- Halves the speed of a robot's gearmotor and passes the torque to an axle through a ball clutch that slips at about 0.65 N m.
- Pinion: 22 teeth, module 0.6, 20°, 5.5 mm wide, axis 19.8 mm away.
- Axle: 7.95 mm journal. Its flange, 21 mm across with a 0.5 mm fillet, is the datum and bears on the outer face.
- Six 3 mm balls, evenly spaced on a 16 mm circle, seat in the flange with their centres 0.7 mm from the datum. This part carries them round.
- A pressure disc, 20.5 mm outside, 11.8 mm bore and 1 mm thick, pushes on the balls from behind. It moves back 0.8 mm when they ride out.
- Teeth and balls take shocks when the robot lands. Greased, in a sealed hull.
- 400 a year. Keep it within 6 mm of the datum.

Two to one from 22 teeth means 44, with a 26.4 mm pitch circle and 27.6 mm over the tips; that gives the 19.8 mm centres.

The tooth force is small: 0.65 / 0.0132 = 49 N on a 5 mm face. Wear decides the material, because the balls hammer the edges of their holes at every slip. So the blank is turned from 16MnCr5, its holes milled and its teeth hobbed, then it is case-hardened, and bore and running face are ground.

The balls must touch flange and disc at once. I leave a web of 2 mm: a ball then stands out 0.8 mm toward the flange and 0.2 mm toward the disc. The holes are 3.1 mm, so the balls move freely.

Behind the web a ring-shaped cup, 21 mm outside and 11.5 mm inside, takes in the disc. It leaves about 2 mm of rim under the teeth, and a hub that keeps the full 5 mm on the axle. A 0.5 mm chamfer clears the axle's fillet.

The model, in build123d:

```python
"""Clutch gear. The outer face, which runs on the axle's flange, is at z = 5; the cup opens at z = 0."""

import math
from build123d import *

AXLE_FILLET = 0.5
BALL_R = 8
BALL_HOLE = 3.1
BALLS, BALL_SEATS = 6, 12  # after a slip, all balls drop in again within 30 degrees
MODULE = 0.6
GEAR_TEETH = 44
BACKLASH = 0.08
GEAR_W, GEAR_WEB, GEAR_BORE, GEAR_HUB_D, GEAR_CUP_D = 5, 2, 8, 11.5, 21


def level(z):
    return Plane.XY.offset(z)


def polar(r, degrees):
    return r * math.cos(math.radians(degrees)), r * math.sin(math.radians(degrees))


BALL_PLACES, SEAT_PLACES = ([polar(BALL_R, 360 * k / count) for k in range(count)] for count in (BALLS, BALL_SEATS))


def gear_outline(teeth):
    """Involute teeth of 20 degrees, the first on +X."""
    pitch, pressure = MODULE * teeth / 2, math.radians(20)
    base, tip, root = pitch * math.cos(pressure), pitch + MODULE, pitch - 1.25 * MODULE
    involute = lambda r: math.degrees(math.tan(math.acos(base / r)) - math.acos(base / r))
    half = lambda r: math.degrees((math.pi * MODULE / 2 - BACKLASH) / (2 * pitch)) + involute(pitch) - involute(max(r, base))
    radii = [root + (tip - root) * k / 5 for k in range(6)]
    edges, step = [], 360 / teeth
    for k in range(teeth):
        rising, falling = ([Vector(polar(r, k * step + side * half(r))) for r in radii] for side in (-1, 1))
        edges += [Edge.make_spline(rising), Edge.make_line(rising[-1], falling[-1]), Edge.make_spline(falling[::-1]),
                  Edge.make_line(falling[0], polar(root, (k + 1) * step - half(root)))]
    return Face(Wire(edges))


teeth = gear_outline(GEAR_TEETH)
with BuildPart() as part:
    extrude(teeth, GEAR_W)
    with BuildSketch():
        Circle(GEAR_CUP_D / 2)
        Circle(GEAR_HUB_D / 2, mode=Mode.SUBTRACT)
    extrude(amount=GEAR_W - GEAR_WEB, mode=Mode.SUBTRACT)
    with Locations(level(GEAR_W)):
        CounterSinkHole(GEAR_BORE / 2, GEAR_BORE / 2 + AXLE_FILLET, counter_sink_angle=90)
    with Locations(*BALL_PLACES):
        Hole(BALL_HOLE / 2)

result = part.part
```
